On top of a spindle motor, this box encloses the supply, fan and signal connections against coolant mist.

Datum: below the lid's middle, 5.5 mm above the motor's flat top; y rearward, z up.

- Motor: M5 threads at x = ±27, y = −61 and −21. Phase leads rise at (0, −54) in a 22 mm bush, the signal cable at (0, −21.5) in a 10 mm bush. The leads' way in the motor's top is an open slot, 22 mm wide, from a joint at y = −73 back to y = −43; the foot and its sponge must shut it. A 2 mm sponge between is squeezed to 1.4 mm.
- Covers beside the foot reach z = −3.7 beyond x = ±44.
- Lid: 160 x 168 mm, on z = 49.5; M5 at (±73, ±77).
- Front face, y = −83: two 34 mm port spigots at x = −26 and 33, z = 25, each with M3 at ±17; M12 gland at x = −60, z = 18.
- M4 seats at z = 13: (±33, 22), (−61, 48), (−27, 48), (39, −1), (61, −1); earths (−46, −20), (−60, 8).
- Black paint, but bare metal on the earth seats, on the faces of the foot's pads and where the lid's stops land round its screws: these carry the protective earth.
- 2,000 yearly.

So many bosses and openings in one closed shape suit a die casting. A380 also conducts, which the earth screws rely on. The die parts at the rim. The outside has 0.75° of draft and the inside 1.4°, with walls of 3.5 mm at the rim.

The front wall is thicker, for the port screws' threads, and is milled upright so that the port plates lie flat. About 4.5 mm is left at the rim.

Only a foot 80 x 71 mm goes down to the motor, between the covers. It is hollow, so its floor stays 3.5 mm thick. Round pads 1.4 mm high at its screws meet the metal, set the sponge's squeeze and bond the motor to the earthed box.

Eight bosses, 10 mm across at the top, lift the M4 seats to z = 13 and give the threads 9.5 mm of depth. The corner bosses are cored from below to avoid thick metal, which leaves 12 mm for the lid screws' threads.

The model, in build123d:

```python
"""Terminal box."""

from build123d import *

PITCH = {3: 0.5, 4: 0.7, 5: 0.8, 6: 1, 8: 1.25}
CLEAR = {3: 3.4, 4: 4.5, 5: 5.5, 6: 6.6}
FLANGE = 160
AXIS_HEIGHT = FLANGE / 2
HALF = 77.5
LEAD_AT, LEAD_HOLE, SIGNAL_AT, SIGNAL_HOLE = 228, 22, 260.5, 10  # holes for the phase leads and the signal cable: distance behind the motor's flange face, and diameter
GASKET_GAP = 1.4
FOOT_STOP_D = 11
BOX_W, BOX_L, BOX_H, BOX_AT, BOX_Z, BOX_R = 160, 168, 49.5, 198, 163, 2
BOX_MID = BOX_AT + BOX_L / 2
BOX_WALL, BOX_DRAFT, CORE_DRAFT = 3.5, 0.75, 1.4
CORNER_CORE, CORNER_CORE_INSET = (9, 8), 7.5  # the corner bosses are cored from below
PORT_FACE = 1  # the port wall is milled square, this far behind the rim's edge
FOOT_W, FOOT_FROM, FOOT_TO = 80, 202, 273  # it laps over the joint in the motor's top, and shuts the leads' slot
FOOT_H = BOX_Z - AXIS_HEIGHT - HALF - GASKET_GAP
FOOT_SCREWS = [(x, y) for x in (-27, 27) for y in (221, 261)]
LID_INSET = 7
LID_SCREW_DEPTH = 12
LID_SCREWS = [(sx * (BOX_W / 2 - LID_INSET), sy * (BOX_L / 2 - LID_INSET)) for sx in (1, -1) for sy in (1, -1)]
PORTS = (-26, 33)
PORT_Z = 25
PLATE_SCREWS = 34
PORT_HOLE = 34.5
PORT_WALL = 5.5
GLAND_X, GLAND_Z, GLAND_D = -60, 18, 12  # M12 x 1.5
BOSS_D, BOSS_H, BOSS_DEPTH = 10, 13, 9.5  # what the blocks stand on
POWER_BLOCK = (0, 304)
POWER_EARS = 33
FAN_BLOCK = (-44, 330)
FAN_EARS = 17
PLUG_BRACKET, PLUG_EARS = (50, 281), 11
EARTHS = [(-46, 262), (-60, 290)]  # for the supply and for the fan
LOW = (Align.CENTER, Align.CENTER, Align.MIN)
HIGH = (Align.CENTER, Align.CENTER, Align.MAX)


def turned(points, z=0):
    """The half section of a round piece from (diameter, z) or (diameter, z, "c" or "r", size) for a chamfer or radius."""
    with BuildSketch(Plane.XZ) as section:
        with BuildLine():
            Polyline([(p[0] / 2, p[1] - z) for p in points], close=True)
        make_face()
        for d, at, kind, size in (p for p in points if len(p) == 4):
            corner = section.vertices().sort_by_distance((d / 2, at - z, 0))[0]
            (chamfer if kind == "c" else fillet)(corner, size)
    return section.sketch


def blind_hole(d, depth, mouth=0, run_out=None):
    """A hole for a thread, down from z = 0: at the major diameter, then the tap drill's run-out and point."""
    core = d - PITCH[d]
    end = depth + (run_out or 2 * PITCH[d])
    top = [(mouth, 0), (d, (d - mouth) / 2)] if mouth else [(d, 0)]
    with BuildPart() as hole:
        revolve(turned([(0, 0), *top, (d, -depth), (core, -depth), (core, -end), (0, -end - 0.3 * core)]), Axis.Z)
    return hole.part


def in_box(points):
    return [(x, at - BOX_MID) for x, at in points]


def ears(centre, half):
    return [(centre[0] + s * half, centre[1]) for s in (1, -1)]


BLOCK_SCREWS = ears(POWER_BLOCK, POWER_EARS) + ears(FAN_BLOCK, FAN_EARS) + ears(PLUG_BRACKET, PLUG_EARS)
PLATE_HOLES = [(sx * PLATE_SCREWS / 2, sy * PLATE_SCREWS / 2) for sx in (1, -1) for sy in (1, -1)]
FOOT_MID = (FOOT_FROM + FOOT_TO) / 2 - BOX_MID
FRONT_WALL = Plane((0, -BOX_L / 2, 0), x_dir=(1, 0, 0), z_dir=(0, -1, 0))


def box_opening(wall=BOX_WALL, port_wall=PORT_WALL):
    """The inside of the rim, round the corner bosses and the thicker wall of the ports."""
    with BuildSketch() as opening:
        Rectangle(BOX_W - 2 * wall, BOX_L - 2 * wall)
        with Locations((0, -BOX_L / 2)):
            Rectangle(BOX_W, 2 * port_wall, mode=Mode.SUBTRACT)
        with GridLocations(BOX_W, BOX_L, 2, 2):
            RectangleRounded(4 * LID_INSET, 4 * LID_INSET, 5, mode=Mode.SUBTRACT)
        sharp = [v for v in opening.vertices() if abs(abs(v.X) - BOX_W / 2 + wall) < 1e-3 or v.Y > BOX_L / 2 - wall - 1e-3 or abs(v.Y + BOX_L / 2 - port_wall) < 1e-3]
        fillet(sharp, 2.2)
    return opening.sketch


def box_room():
    """What the die's core leaves free: the inside, with its sunk foot, less the bosses."""
    with BuildPart() as room:
        extrude(Pos(0, 0, BOX_H) * box_opening(), BOX_H - BOX_WALL, dir=(0, 0, -1), taper=CORE_DRAFT)
        fillet(room.edges().group_by(Axis.Z)[0], 0.9)
        with BuildSketch(Plane.XY.offset(BOX_WALL)), Locations((0, FOOT_MID)):
            RectangleRounded(FOOT_W - 2 * BOX_WALL, FOOT_TO - FOOT_FROM - 2 * BOX_WALL, 3)
        extrude(amount=-FOOT_H, taper=5)
        with Locations(*[(*p, 0) for p in in_box(BLOCK_SCREWS + EARTHS)]):
            Cone(BOSS_D / 2 + 0.7, BOSS_D / 2, BOSS_H, align=LOW, mode=Mode.SUBTRACT)
    return room.part


def stop_pad(d):
    """It reaches down through a gasket, and sets its squeeze."""
    with BuildPart() as pad:
        Cone(d / 2 - 0.1, d / 2, GASKET_GAP, align=HIGH)
    return pad.part


def box_shell():
    with BuildPart() as core:
        for size, z in zip(CORNER_CORE, (0, BOX_H - LID_SCREW_DEPTH)):
            with BuildSketch(Plane.XY.offset(z)):
                RectangleRounded(size, size, size / 2 - 2)
        loft(ruled=True)
    with BuildPart() as shell:
        with BuildSketch(Plane.XY.offset(BOX_H)):
            RectangleRounded(BOX_W, BOX_L, BOX_R)
        extrude(amount=-BOX_H, taper=BOX_DRAFT)
        with BuildSketch(), Locations((0, FOOT_MID)):
            RectangleRounded(FOOT_W, FOOT_TO - FOOT_FROM, 5)
        extrude(amount=-FOOT_H, taper=5)
        with Locations(*[(*p, -FOOT_H) for p in in_box(FOOT_SCREWS)]):
            add(stop_pad(FOOT_STOP_D))
        with GridLocations(BOX_W - 2 * CORNER_CORE_INSET, BOX_L - 2 * CORNER_CORE_INSET, 2, 2):
            add(core.part, mode=Mode.SUBTRACT)
    return shell.part


with BuildPart() as box:
    add(box_shell())
    add(box_room(), mode=Mode.SUBTRACT)
    split(bisect_by=FRONT_WALL.offset(-PORT_FACE), keep=Keep.BOTTOM)
    with Locations(*LID_SCREWS):
        Hole(5 / 2)
    with Locations(*[(*p, BOSS_H) for p in in_box(BLOCK_SCREWS + EARTHS)]):
        add(blind_hole(4, BOSS_DEPTH), mode=Mode.SUBTRACT)
    with Locations(*in_box(FOOT_SCREWS)):
        Hole(CLEAR[5] / 2)
    for at, d in ((LEAD_AT, LEAD_HOLE), (SIGNAL_AT, SIGNAL_HOLE)):
        with Locations((0, at - BOX_MID)):
            Hole(d / 2)
    with Locations(FRONT_WALL):
        with Locations(*[(x, PORT_Z) for x in PORTS]):
            Hole(PORT_HOLE / 2, 2 * PORT_WALL)
            with Locations(*PLATE_HOLES):
                Hole(3 / 2, 2 * PORT_WALL)
        with Locations((GLAND_X, GLAND_Z)):
            Hole(GLAND_D / 2, 2 * PORT_WALL)

result = box.part
```
